Rain enters an outdoor electrical box along the hinge edge of its lid, up to 10 mm from the inside of the front wall, and this part must lead it past the electronics mounted below. The box is 585 mm wide inside; the hinges reach down the wall to a level taken here as zero, and the electronics begin 16 mm lower and extend 266 mm to each side of the middle. Drain holes lie in the floor 275 mm to each side, the machine tilts and vibrates, and 400 boxes are built a year.

Only a 16 mm high strip of wall is free between hinges and electronics. A U-shaped channel 10 mm high fits it, with 2 mm above and 4 mm below.

Its 18 mm width reaches 8 mm past the farthest drip. At 560 mm long, it ends 14 mm beyond the electronics on each side and 12.5 mm short of the side walls. Water drops from the open ends and runs to the drains. The channel has no fall of its own, so a little water may stand in it until the machine tilts.

It carries nothing but water, so 1.2 mm DC01 is enough. The blank is laser-cut and takes two folds. The back leg lies flat on the wall, where it is welded with short stitches along its top edge. Rain that runs down the wall would seep behind the leg between the stitches and drip on the electronics, so this edge is closed over its full 560 mm with a seam sealer that withstands the coating oven. The channel is then powder coated together with the box.

CAD program (build123d, mm):

```python
"""Gutter, in the machine's coordinates: x from the middle of the box, y from the front wall into the box, z up.

The inside of the front wall lies at y = 402.5, and the hinges' lower end, the brief's zero level, at z = 484.
"""

from build123d import *

THIN = 1.2
SKIN = 1.5
REAR_Y = 401
GUTTER_X = 280
GUTTER_W = 18
GUTTER_Z = (472, 482)
Z = Vector(0, 0, 1)


def outline(*corners):
    """A polygon through (u, v) or (u, v, corner radius)."""
    with BuildSketch() as sketch:
        Polygon(*[c[:2] for c in corners], align=None)
        for c in corners:
            if len(c) > 2:
                fillet(sketch.vertices().sort_by_distance(c[:2])[0], c[2])
    return sketch.sketch


def parallel(path, gap):
    """The polyline that lies gap to the left of path."""
    points = [Vector(p) for p in path]
    lefts = [Z.cross(b - a).normalized() for a, b in zip(points, points[1:])]
    moved = [p + (m + n) * (gap / (1 + m.dot(n))) for p, m, n in zip(points, lefts[:1] + lefts, lefts + lefts[-1:])]
    return [(p.X, p.Y) for p in moved]


def folded(path, t, r=None):
    """Section of a sheet that is bent along path with the inside radius r; the metal lies to the left."""
    r, other = r or t, parallel(path, t)
    lefts = [(Vector(b) - Vector(a)).cross(Vector(c) - Vector(b)).Z > 0 for a, b, c in zip(path, path[1:], path[2:])]
    near = [(*p, r + t * left) for p, left in zip(path[1:], lefts)]
    far = [(*p, r + t * (not left)) for p, left in zip(other[1:], lefts)]
    return outline(path[0], *near, path[-1], other[-1], *far[::-1], other[0])


wall, (low, high) = REAR_Y + SKIN, GUTTER_Z
with BuildPart() as gutter:
    extrude(Plane.YZ * folded([(wall, high), (wall, low), (wall + GUTTER_W, low), (wall + GUTTER_W, high)], THIN), GUTTER_X, both=True)

result = gutter.part
```
